A packed parachute lies in an aircraft's belly behind this door. A servo releases it, and a sprung pilot chute throws it open. Positions are from the centre line and the trailing edge; right is positive.

- The opening is 116 mm wide from its front edge, at 152 mm, back to 80 mm, and narrows to 56 mm at 26 mm. The curved skin is 1.4 mm thick.
- Hinge pin: 2 mm, along the left edge at −61, centred at 117 and 42.8 mm below the chord plane, falling 7° towards the front. The gap between the hinge's ears is 34.6 mm.
- Servo arm: 3 mm thick, its middle 37 mm below the chord plane. It pivots at +42 / 160. Its rounded tip, 5.6 mm wide, is centred at +42 / 140 when shut and swings aside to the right through 70°.
- The pilot chute's spring presses near the rear.
- The riser, a 3 mm cord, leaves at the front edge, at +5.
- Open, the door must keep out of the canopy's way.
- 100 a year.

Hinge and latch both lie towards the front, but the spring presses at the rear, so the door works as a cantilever. At the skin's 1.4 mm it would gape. It is therefore 4 mm thick, with a thin rim about 5 mm wide that keeps the edge flush with the belly. The edge stands 0.4 mm clear of the opening.

A 34 mm knuckle on an arm reaches the hinge outside the left edge, bored 2.3 mm for the 2 mm pin. Hung from the side, the open door is edge-on to the air and clear of the canopy.

Inside, at the right front, a hook stands over the servo's arm with 0.4 mm of play. The door hangs on the arm until it swings away. A 5 mm notch in the front edge lets the riser out with the door shut. Two small flaps stand on the outside.

Curved skin, knuckle and hook in one piece suit sintered PA12, which is tough enough to be thrown open and needs no mould. It is painted.

The model, in build123d:

```python
"""Parachute door. Hinged at its left side, so that it hangs edge-on to the air and out of the canopy's way. It has a catch inside at the front, a notch for the riser, and the two small belly flaps."""

import math
from bisect import bisect
from functools import cache
from build123d import *

BOND = 0.2  # glue line between the wing and what is bonded to it; the door itself is not glued
X, Y, Z = Vector(1, 0, 0), Vector(0, 1, 0), Vector(0, 0, 1)
SIDES = (1, -1)  # right, left


def sin(angle):
    return math.sin(math.radians(angle))


def cos(angle):
    return math.cos(math.radians(angle))


def tan(angle):
    return math.tan(math.radians(angle))


def outline(*corners):
    """A face through corners (u, v) or (u, v, radius)."""
    points, ends, edges = [Vector(*c[:2]) for c in corners], [], []
    for k, corner in enumerate(corners):
        p = points[k]
        if len(corner) == 2:
            ends.append((p, p))
            continue
        a, b = (points[k - 1] - p).normalized(), (points[(k + 1) % len(points)] - p).normalized()
        half, r = a.get_angle(b) / 2, corner[2]
        ends.append((p + a * (r / tan(half)), p + b * (r / tan(half))))
        edges.append(Edge.make_three_point_arc(ends[-1][0], p + (a + b).normalized() * (r / sin(half) - r), ends[-1][1]))
    edges += [Edge.make_line(ends[k - 1][1], ends[k][0]) for k in range(len(ends)) if (ends[k - 1][1] - ends[k][0]).length > 1e-6]
    face = Face(Wire.combine(edges)[0])
    return face if face.normal_at().Z > 0 else -face


def pad(u0, u1, v0, v1, r=0):
    """A rectangle between its edges."""
    return outline(*[(u, v, r) if r else (u, v) for u, v in ((u0, v0), (u1, v0), (u1, v1), (u0, v1))])


def symmetric(*right):
    """An outline from the corners of its right half."""
    return outline(*right, *[(-c[0], *c[1:]) for c in reversed(right)])


def rod(at, along, d, length):
    return Solid.make_cylinder(d / 2, length, Plane(origin=at, z_dir=along))


SKIN = 1.4
SEAM = 0.09  # half the glue line between the skins
ROOT_X, ROOT_GAP, PANEL_END = 426, 0.25, 830  # fold joint; where the drooped tip begins
KINK_X = 857
TAIL_R, SPINE_L, SPINE_W, SPINE_FLARE = 41, 400, 64, 0.5  # the ridge that runs into the motor housing
BODY_LINES = [(0, 0, 568, 62, 52), (25, 0, 563, 61, 51), (50, 0, 547, 57, 47), (66, 5, 531, 53, 43), (83, 16, 508, 49, 38), (102, 26, 474, 44, 33),
              (118, 31, 440, 40, 29), (134, 34, 411, 37, 26), (156, 35, 384, 34, 22), (190, 35, 355, 30, 18), (233, 30, 328, 27, 15),
              (282, 22, 303, 24, 13), (353, 7, 268, 21.5, 10.5), (400, 1, 246, 20, 9.5), (ROOT_X, 0, 233, 19.5, 9)]
PANEL_LINES = [(ROOT_X, 0, 233, 19.5, 9), (KINK_X, 0, 161, 12, 5.5), (1128, -5, 102, 6.5, 3), (1170, -14, 78, 2, 1.5)]  # x along the drooped span
FOIL_POINTS, STATION_STEP = 30, (ROOT_X - ROOT_GAP) / 30
BODY_STATIONS = tuple(STATION_STEP * k for k in range(-30, 31))
PANEL_STATIONS = (ROOT_X + ROOT_GAP, (ROOT_X + PANEL_END) / 2, PANEL_END - BOND)


def between(table, x, smooth=True):
    """The row at x: on straight lines, or on a curve through the rows that never overshoots them."""
    k = min(max(bisect([r[0] for r in table], x) - 1, 0), len(table) - 2)
    h, columns = table[k + 1][0] - table[k][0], range(1, len(table[0]))
    t = (x - table[k][0]) / h
    if not smooth or t > 1:
        return [table[k][i] + t * (table[k + 1][i] - table[k][i]) for i in columns]

    def slope(j, i):
        rates = [(table[m + 1][i] - table[m][i]) / (table[m + 1][0] - table[m][0]) for m in (j - 1, j) if 0 <= m < len(table) - 1]
        return rates[0] * (j > 0) if len(rates) == 1 else 2 * rates[0] * rates[1] / sum(rates) if rates[0] * rates[1] > 0 else 0

    return [(1 + 2 * t) * (1 - t) ** 2 * table[k][i] + t * (1 - t) ** 2 * h * slope(k, i) + t * t * (3 - 2 * t) * table[k + 1][i] + t * t * (t - 1) * h * slope(k + 1, i) for i in columns]


@cache
def lines(x, panel):
    return between(PANEL_LINES, x, False) if panel else between(BODY_LINES, abs(x))


def inner_point(x, u, side, panel):
    """(y, z) on the inner face of the upper (side 1) or lower (-1) skin; u runs from the leading edge, 0, to the trailing edge, 1."""
    rear, front, high, deep = lines(x, panel)
    s = u * u
    y = front + (rear - front) * s
    foil = 2.969 * u - 1.26 * s - 3.516 * s ** 2 + 2.843 * s ** 3 - 1.036 * s ** 4  # NACA four-digit thickness
    z = foil * (high * (1 - s * s / 4) if side > 0 else deep * (1 + s * s * min(1, abs(x) / ROOT_X + 0.4)))  # reflexed
    across = abs(x) / (SPINE_W + SPINE_FLARE * y)
    if not panel and across < 1 and y < SPINE_L:
        z += TAIL_R * (1 - y / SPINE_L) ** (1.25 if side > 0 else 2.5) * (1 - across ** 2.3) ** 2 * (1 - (1 - u) ** 12)
    return y, side * (z + SEAM)


def skin_point(x, u, side, panel, out=0.0):
    """The same, set out from the inner face by out, within the section."""
    (y, z), (yu, zu), (y0, z0), (y1, z1) = (inner_point(x + dx, u + du, side, panel) for dx, du in ((0, 0), (0, 1e-4), (-0.05, 0), (0.05, 0)))
    nx, ny, nz = (yu - y) * (z1 - z0) - (zu - z) * (y1 - y0), 0.1 * (zu - z), 0.1 * (y - yu)
    step = side * out * math.hypot(nx, ny, nz) / (ny * ny + nz * nz)
    return y + step * ny * (u < 1), z + step * nz * (u > 0)


def skin_z(x, y, side, out=0.0):
    """Height of the skin over a point of the plan."""
    low, high = 0.0, 1.0
    for _ in range(22):
        u = (low + high) / 2
        at, z = skin_point(x, u, side, abs(x) > ROOT_X, out)
        low, high = (u, high) if at > y else (low, u)
    return z


@cache
def foil_edge(x, side, panel, out=0.0, end=1.0):
    steps = [k / FOIL_POINTS for k in range(FOIL_POINTS + 1)]
    return Edge.make_spline([(x, *skin_point(x, u * end, side, panel, out)) for u in steps], parameters=steps)


def between_edges(a, b):
    """The face between two curves that run the same way, closed by lines where their ends don't meet."""
    start, end = ([Edge.make_line(a @ t, b @ t)] if (a @ t - b @ t).length > 1e-6 else [] for t in (0, 1))
    return Face(Wire([a, *end, b, *start]))


def stations(x0, x1):
    return PANEL_STATIONS if x0 > ROOT_X else tuple(x for x in BODY_STATIONS if x0 - 2 * STATION_STEP < x < x1 + 2 * STATION_STEP)


@cache
def shell(side, at, inner=0.0, outer=SKIN):
    """A skin, uncut, lofted through the wing sections at the stations at."""
    with BuildPart() as skin:
        loft([between_edges(foil_edge(x, side, x > ROOT_X, inner), foil_edge(x, side, x > ROOT_X, outer)) for x in at])
    return skin.part


@cache
def wing_body(at, out=SKIN + BOND):
    """The solid wing, for what is fitted to its outside."""
    with BuildPart() as wing:
        loft([between_edges(foil_edge(x, 1, x > ROOT_X, out), foil_edge(x, -1, x > ROOT_X, out)) for x in at])
    return wing.part


FOLD_MID = 155
FITTING_W = 22
SPAR_Y = FOLD_MID + FITTING_W / 2
RISER_X = 5
LID_GAP = 0.4
DOOR_HALF, DOOR_TAIL, DOOR_REAR, DOOR_WAIST, DOOR_FRONT, FLAP_X = 58, 28, 26, 80, 152, 43
DOOR_AXIS = (-61, 117, -42.8)
DOOR_SLOPE = 7
DOOR_R = 2.6
DOOR_KNUCKLE = 34
LATCH_X = 42
LATCH_Y = SPAR_Y - 6
LATCH_TOP = -2
HINGE_PIN = 2
ARM = 20
SERVO_H = 30
SERVO_NECK = 5
DOOR_SIDE = [(DOOR_TAIL, DOOR_REAR, 6), (DOOR_HALF, DOOR_WAIST, 20), (DOOR_HALF, DOOR_FRONT, 6)]


def widened(face, by):
    wide = Face(face.outer_wire().offset_2d(by)) if by else face
    return wide if wide.normal_at().Z > 0 else -wide


def door_outline(gap=0.0):
    return widened(symmetric(*DOOR_SIDE), -gap)


def disc(x, y, d):
    return Face(Wire.make_circle(d / 2, Plane((x, y, 0))))


def through(faces, mode=Mode.SUBTRACT):
    """Trims a skin straight down along the outlines faces."""
    extrude([Pos(0, 0, -100) * f for f in faces], amount=200, dir=Z, mode=mode)


LATCH_Z = LATCH_TOP - SERVO_H - SERVO_NECK  # middle of the latch arm
DOOR_HINGE = Plane(origin=DOOR_AXIS, x_dir=X, z_dir=(0, sin(DOOR_SLOPE), cos(DOOR_SLOPE)))  # y along the pin, which follows the belly
DOOR_STATIONS = stations(-DOOR_HALF, DOOR_HALF)
DOOR_T, DOOR_RIM = 4, 5  # thick inside a thin rim, because the pilot chute's spring bears on it far behind hinge and latch

with BuildPart() as door:
    add(shell(-1, DOOR_STATIONS))
    field = extrude(Pos(0, 0, -60) * door_outline(LID_GAP + DOOR_RIM), amount=60, dir=Z, mode=Mode.PRIVATE)
    add(field & shell(-1, DOOR_STATIONS, SKIN - DOOR_T, SKIN / 2))
    through([door_outline(LID_GAP) - pad(RISER_X - 2.5, RISER_X + 2.5, DOOR_FRONT - 6, DOOR_FRONT + 6, 2)], Mode.INTERSECT)
    with BuildSketch(DOOR_HINGE.location * Plane.XZ.location):
        add([disc(0, 0, 2 * DOOR_R), outline((0, -DOOR_R), (16, -DOOR_R), (16, 5), (4, 5), (4, 1.5), (0, 1.5))])
    arm = extrude(amount=DOOR_KNUCKLE / 2, both=True, mode=Mode.PRIVATE)
    add(arm - wing_body(DOOR_STATIONS, SKIN / 2))
    add(DOOR_HINGE.location * rod(-Y * DOOR_KNUCKLE, Y, HINGE_PIN + 0.3, 2 * DOOR_KNUCKLE), mode=Mode.SUBTRACT)
    with BuildSketch(Plane.XZ.offset(-(LATCH_Y - ARM - 2))):
        floor = skin_z(LATCH_X - 9, LATCH_Y - ARM, -1, SKIN / 2)
        add(outline((LATCH_X - 7, floor), (LATCH_X - 11, floor), (LATCH_X - 11, LATCH_Z + 5, 2), (LATCH_X + 4, LATCH_Z + 5, 1), (LATCH_X + 4, LATCH_Z + 1.9), (LATCH_X - 7, LATCH_Z + 1.9)))
    extrude(amount=-7)
    for s in SIDES:
        root = [(v, skin_z(FLAP_X, v, -1, SKIN / 2)) for v in (72, 94, 116)]
        extrude(Plane.YZ.offset(s * FLAP_X - 0.6) * outline(*root, (84, -62, 2)), amount=1.2, dir=X)

result = door.part
```
